Two 10 mm steel pins cross the chamber of a water valve, and this part carries one pin end in the iron wall. Measure outward from the chamber wall.

- Reamed seat 12 H7 from 0.5 to 8 mm; from there outward a 12.8 mm hole.
- The part goes in from outside, through that hole, and must not stand into the chamber, where a washer turns.
- Pin: 10 h9, ending at 11.5 mm. A plug closes the hole at 12 mm.
- Side load up to 540 N, when someone forces one of the valve's two flaps against its stop. The bent pin then tilts 0.016 rad and must not jam.
- The pin is pushed through from one side and has to find the far bore blind.
- Always wet, 0 to 80 °C, never greased.
- 12,000 a year.

Wet, ungreased and slow, with a steel pin: phosphor bronze suits that and does not rust like the bare iron. The load is light, 540 N on 10 × 11.5 mm, or about 5 MPa.

The tilt sets the bore. At 10.2 mm over a length of 11.5 mm the pin can lean about 0.2 / 11.5 = 0.017 rad, just more than it needs. The length also supports the pin right to its end and stops 0.5 mm short of the plug.

The outside is 12.03 mm, a light press in the reamed seat, and it still passes the 12.8 mm hole on the way in. A lead of 0.5 mm at 20° starts it square. Both mouths of the bore are chamfered 0.4 mm so that the pin finds its way in. With both ends alike, it cannot be fitted the wrong way round. It is turned, drilled and reamed in one chucking from drawn bar, so bore and outside run true.

The model, in FreeCAD:

```python
"""Bush."""

import math

import FreeCAD as App
import Part
from FreeCAD import Vector

RIM_R = 136  # centres inside the twelve M20 studs of EN 1092 DN200 PN16 flanges
FLAT_Y = 112  # thrust faces in the chamber wall
PLUG_L = 9
PLUG_Y = RIM_R - 3  # spot face: the collar seats on it and sets both the pin's end play and the O-ring's squeeze
BORE_D = 12
PIN_L = 2 * (PLUG_Y - PLUG_L) - 1
BUSH_D, BUSH_L = BORE_D + 0.03, PIN_L / 2 - FLAT_Y  # pressed in; it lines the wall from the thrust face to the plug
BUSH_BORE, BUSH_CHAMFER = 10.2, 0.4  # the pin has room to bend under the stop load
BUSH_LEAD, BUSH_LEAD_ANGLE = 0.5, 20

lead_depth = BUSH_LEAD * math.tan(math.radians(BUSH_LEAD_ANGLE))

profile = [
    Vector(BUSH_BORE / 2 + BUSH_CHAMFER, 0, 0),
    Vector(BUSH_D / 2 - lead_depth, 0, 0),
    Vector(BUSH_D / 2, 0, BUSH_LEAD),
    Vector(BUSH_D / 2, 0, BUSH_L - BUSH_LEAD),
    Vector(BUSH_D / 2 - lead_depth, 0, BUSH_L),
    Vector(BUSH_BORE / 2 + BUSH_CHAMFER, 0, BUSH_L),
    Vector(BUSH_BORE / 2, 0, BUSH_L - BUSH_CHAMFER),
    Vector(BUSH_BORE / 2, 0, BUSH_CHAMFER),
]
bush = Part.Face(Part.makePolygon(profile + profile[:1])).revolve(Vector(0, 0, 0), Vector(0, 0, 1), 360)

result = bush
Part.show(result)
```
